A ring-shaped mains choke of about 2.5 g stands on edge on a circuit board, held only by four soldered wires of 0.35 mm. It needs a seat so that transport in a van doesn't work those wires loose. The ring is 10 mm across and 5 mm thick, with its centre 5.8 mm above the board. Its two coils, which are at mains voltage, leave 50° of the ring bare at the foot, about 2.1 mm to each side of the centre line. The seat is added once the board is soldered and must stay firm at the temperatures inside a closed supply in a 40 °C cabinet. One per product, 100,000 a year.

The thin wires bend easily, so the seat should be stiff: epoxy, dispensed as a paste and cured in place, which needs no extra piece or clip.

The ring's lowest point is 0.8 mm above the board. A dab 1 mm high reaches it and wets a strip 2.8 mm wide, since the ring's curve rises past 1 mm at 1.4 mm from the centre line. The dab is as long as the ring is thick, 5 mm. Its width of 4 mm keeps it on the bare foot, just clear of both coils.

CAD program (build123d, mm):

```python
"""Epoxy dab. The epoxy that seats the bare foot of the choke's ring on the board, z = 0."""

from build123d import *

RING_OD = 10
RING_T = 5
RING_UP = 5.8
DAB_W = 4
DAB_H = 1


def span(x0, x1, y0, y1):
    """A rectangle between two pairs of coordinates."""
    with BuildSketch(mode=Mode.PRIVATE) as sketch:
        with Locations(((x0 + x1) / 2, (y0 + y1) / 2)):
            Rectangle(abs(x1 - x0), abs(y1 - y0))
    return sketch.sketch


with BuildPart() as dab:
    with BuildSketch(Plane.YZ):
        add(span(-DAB_W / 2, DAB_W / 2, 0, DAB_H))
        with Locations((0, RING_UP)):
            Circle(RING_OD / 2, mode=Mode.SUBTRACT)
    extrude(amount=RING_T / 2, both=True)

result = dab.part
```
